This part holds the blades of a drive cable's SATA power inlet.

Datum: mating end y = 0, middle x = 0, contact face of the tongue z = 0.
- The lead's socket takes a tongue 20.5 mm wide, 1.23 thick and 5.6 long, with an L key at the -x end, 1.15 wide and 2.4 high overall. Rails at the socket's ends need channels 2.2 mm high, out to x = ±13.6.
- Fifteen brass blades, 0.84 × 0.4 mm, lie flush in the contact face at 1.27 mm pitch, the first at x = -8.315. They are pressed in from behind. Tips lie at y = 0.5 (blades 3 to 7, 10, 12, 13) or 1.0 and narrow to 0.6 mm. Barbs at y = 7.4 stand 0.06 mm proud a side.
- Wires are soldered on from y = 10.5.
- A soft cover, 31 × 6 mm outside, is moulded on behind y = 5.6 and must not pull off.
- V-0, 100,000 a year.

The solder stays 1.9 mm clear of the plastic, so PBT-GF30 in a V-0 grade is enough and costs less than a high-heat resin. The mould opens along the blades, and fifteen steel blades on its core leave the grooves.

The grooves are 0.4 mm deep, which leaves about 0.8 mm of tongue beneath them. Each ends blind at its blade's tip and narrows there to 0.56 mm, so the 0.6 mm toe is pinched and cannot lift when the socket slides over it. Further back the groove is 0.88 mm wide, and the barbs bite 0.04 mm a side.

Two guides, 4 mm high, stand at the ends with the channels cut into their inner sides. The tongue's front edges are chamfered 0.3 mm to lead the socket on. Behind the tongue, a wall 3 mm high is followed by a flange 4 mm high. The cover flows into that 0.5 mm step above and below, and is held by it.

The model, in FreeCAD:

```python
"""Power insulator."""

import math

import FreeCAD as App
import Part
from FreeCAD import Vector

DRAFT = 0.5
INSERT_R = 0.4  # on edges that are moulded over
WIDE_PITCH = 1.27
BITE = 0.04
TONGUE_W, TONGUE_T, TONGUE_L, TONGUE_LEAD = 20.5, 1.23, 5.6, 0.3
L_KEY_W, L_KEY_H = 1.15, 2.4
GUIDE_X, GUIDE_W, GUIDE_H, CHANNEL_W, CHANNEL_H = 13.3, 2.4, 4, 1.5, 2.2
WALL_H, WALL_END, BACK_W, BACK_END = 3, 6.8, 28, 8.6
BLADE_W, BLADE_T, LONG_Y, SHORT_Y = 0.84, 0.4, 0.5, 1  # the blades lie flush with the tongue
TOE_W, TOE_L = 0.6, 0.5  # each blade's toe is pressed into the narrow end of its groove
BLADE_BARB = 0.06
COMB_XS = [L_KEY_W / 2 + (i - 2) * 3 * WIDE_PITCH for i in range(5)]
LONG_BLADES = (3, 4, 5, 6, 7, 10, 12, 13)  # these make first
BLADE_TIPS = [LONG_Y if n in LONG_BLADES else SHORT_Y for n in range(1, 16)]


def rounded_rect(width, height, radius, y):
    """A wire across a connector, centred on the Y axis."""
    arcs = []
    for i, (sx, sz) in enumerate([(1, 1), (-1, 1), (-1, -1), (1, -1)]):
        centre = Vector(sx * (width / 2 - radius), y, sz * (height / 2 - radius))
        points = []
        for degrees in (90 * i, 90 * i + 45, 90 * i + 90):
            a = math.radians(degrees)
            points.append(centre + Vector(radius * math.cos(a), 0, radius * math.sin(a)))
        arcs.append(points)
    edges = []
    for i, points in enumerate(arcs):
        edges.append(Part.Arc(*points).toShape())
        edges.append(Part.LineSegment(points[2], arcs[(i + 1) % 4][0]).toShape())
    return Part.Wire(edges)


def drafted_bar(width, height, radius, start, end):
    """A rounded bar along Y that narrows from start to end."""
    inset = abs(end - start) * math.tan(math.radians(DRAFT))
    wide = rounded_rect(width, height, radius, start)
    narrow = rounded_rect(width - 2 * inset, height - 2 * inset, radius - inset, end)
    return Part.makeLoft([wide, narrow], True, True)


def power_body():
    """The power insulator without its blade slots."""
    wall = Part.makeBox(
        2 * GUIDE_X, WALL_END - TONGUE_L, WALL_H, Vector(-GUIDE_X, TONGUE_L, -WALL_H / 2)
    )
    back = Part.makeBox(
        BACK_W, BACK_END - WALL_END, GUIDE_H, Vector(-BACK_W / 2, WALL_END, -GUIDE_H / 2)
    )
    corners = [e for e in back.Edges if abs(e.tangentAt(e.FirstParameter).y) > 0.9]
    back = back.makeFillet(2 * INSERT_R, corners)
    rear = max(back.Faces, key=lambda f: f.CenterOfMass.y)
    back = back.makeFillet(INSERT_R, rear.Edges)
    # End guides
    guide = drafted_bar(GUIDE_W, GUIDE_H, 0.4, WALL_END, 0)
    channel = drafted_bar(2 * GUIDE_X - GUIDE_W + 2 * CHANNEL_W, CHANNEL_H, 0.3, 0, TONGUE_L)
    guides = [guide.translated(Vector(x, 0, 0)) for x in (GUIDE_X, -GUIDE_X)]
    body = wall.multiFuse([back] + guides).cut(channel)
    # Tongue, with its L key beside blade 1
    inset = TONGUE_L * math.tan(math.radians(DRAFT))
    side = TONGUE_W / 2
    key = Part.makeWedge(
        -side + inset, 0, -TONGUE_T + inset, -TONGUE_T, -side,
        -side + L_KEY_W - inset, TONGUE_L, -TONGUE_T + L_KEY_H - inset,
        -TONGUE_T + L_KEY_H, -side + L_KEY_W,
    )
    tongue = Part.makeWedge(
        -side + inset, 0, -TONGUE_T + inset, -TONGUE_T, -side,
        side - inset, TONGUE_L, 0, 0, side,  # the blades' side has no draft
    )
    tongue = tongue.fuse(key).removeSplitter()
    front = min(tongue.Faces, key=lambda f: f.CenterOfMass.y)
    tongue = tongue.makeChamfer(TONGUE_LEAD, front.Edges)
    return body.fuse(tongue).removeSplitter()


def blade_slots():
    """Each groove ends at its blade's tip, and bites on the toe."""
    slots = []
    toe, shank = (TOE_W - BITE) / 2, BLADE_W / 2 + BLADE_BARB - BITE
    for i, tip in enumerate(BLADE_TIPS):
        x0 = COMB_XS[0] + (i - 1) * WIDE_PITCH
        edge = [(toe, tip), (toe, tip + TOE_L - 0.1), (shank, tip + TOE_L + 0.1), (shank, BACK_END)]
        outline = edge + [(-x, y) for x, y in reversed(edge)]
        points = [Vector(x0 + x, y, 0) for x, y in outline]
        face = Part.Face(Part.makePolygon(points + points[:1]))
        slots.append(face.extrude(Vector(0, 0, -BLADE_T)))
    return Part.makeCompound(slots)


def make_power_insulator():
    return power_body().cut(blade_slots()).removeSplitter()


result = make_power_insulator()
Part.show(result)
```
